Please design the planet carrier for the fastest stage of a small planetary gearbox. It takes torque from three planet pins and passes it to the next stage's sun wheel. It has no bearing and floats on its gears at 667 rpm, in grease.

Take the carrier's front face as zero. The sun comes from the front, with a knurled stub of 5.03 mm, 4.2 long, on the axis. Three hardened pins of 4.01 × 12 start flush at zero, 8.27 mm off the axis and 120° apart. Their planets begin at 4.5 and have their middles at 8.5. A thrust washer lies 0.1 ahead of zero. All round is a ring gear with a 27 mm bore. Peak torque is 1.28 Nm. We build 10,000 a year.

1.28 Nm on three pins at 8.27 mm is 52 N a pin, acting 8.5 mm behind the front face. In a plate 4.4 mm thick the pin presses its hole with under 40 MPa at the edge, so plain C45 does without hardening. The plate leaves 0.1 mm to the planets.

It is a flat disc turned from bar, 26.2 mm across, which clears the ring gear by 0.4 mm all round and lets the carrier find its own centre. The pin holes are reamed to 3.99 mm for 0.02 mm of interference, and chamfered at the rear, where the pins enter. The bore is 5 mm and chamfered at the front, where the sun's stub enters. Its knurl carries the torque at about 9 MPa of shear, so there is no key.

The model, in CadQuery:

```python
"""First carrier."""

import cadquery as cq

EDGE = 0.3
PIN_FIT = 0.01
PLANETS = 3
ORBIT = {1: 8.27, 2: 8.68, 3: 9.1}  # centre distances
CARRIER_T, CARRIER_D = {1: 4.4, 2: 4.4, 3: 8}, 26.2
PIN_D = 4
PIN_HOLE = PIN_D - PIN_FIT
STUB_D = {1: 3, 2: 5, 3: 7}


def sunk_hole(plate, d, sink=EDGE):
    """A hole down from the workplane, with a chamfered mouth."""
    return plate.cskHole(d, d + 2 * sink, 90)


stage = 1
bore = STUB_D[2]

thick = CARRIER_T[stage]
plate = cq.Workplane("XY").circle(CARRIER_D / 2).extrude(thick).edges("%CIRCLE").chamfer(EDGE)
plate = sunk_hole(plate.faces("<Z").workplane(origin=(0, 0, 0)), bore)
plate = sunk_hole(
    plate.faces(">Z").workplane(origin=(0, 0, thick)).polarArray(ORBIT[stage], 0, 360, PLANETS),
    PIN_HOLE,
    0.2,
)

result = plate
```
